The scanning sonar on top of the vehicle needs a guard for when we come up under a hull. This piece is the main arch; two half-arches will meet it at the crown, square to it.

Everything stands on a flat 316 ring, 126 inside and 164 outside. Measured from the ring's top, the sonar's collar is 124 across and ends at 21, and its cap is 118 across and ends at 103, with its upper edge rounded at 24. Four screw heads of 10.5 sit on the ring, on a 142 circle, a quarter turn apart. The vehicle can push up with 495 N, of which the main arch takes half at its crown. Keep it slender, since it throws a shadow on the sonar's picture. Total height at most 170. Twenty a year, for sea water.

A single bent rod has the least frontal width for its strength and no joint at the crown. I use 8 mm round bar in 316, which welds straight to the ring.

It has two straight legs of 68 and a half circle of 73 radius on the centre line, 145 high overall. The bend is nine rod diameters, easy to form cold. The legs land in the middle of the ring's width, with at least 5 mm on either side for the weld, and can stand half-way between the screw heads.

Inside, 7 mm remains to the collar, at least 8 mm between the bend and the cap's rounded edge, and 34 mm above the cap, so the arch can spring without touching the sonar.

Taken as a straight beam on feet 146 apart, which ignores the help of the arch, 250 N at the crown gives 250 x 146 / 4 / 50.3 = 181 MPa. That is still below the yield of 316.

CAD program (OpenSCAD, mm):

```openscad
// Guard hoop.

$fn = 96;

GUARD_ROD = 8;
GUARD_R = 73;
GUARD_H = 145;
GUARD_LEG = GUARD_H - GUARD_R - GUARD_ROD / 2;
arc = 180;
second_leg = true;

eps = 0.01;

module leg() {
    cylinder(d = GUARD_ROD, h = GUARD_LEG + eps);
}

module bend() {
    rotate([90, 0, 0])
        rotate_extrude(angle = arc, $fn = 360)
            translate([GUARD_R, 0])
                circle(d = GUARD_ROD, $fn = 96);
}

union() {
    translate([GUARD_R, 0, 0])
        leg();
    translate([0, 0, GUARD_LEG])
        bend();
    if (second_leg)
        translate([-GUARD_R, 0, 0])
            leg();
}
```
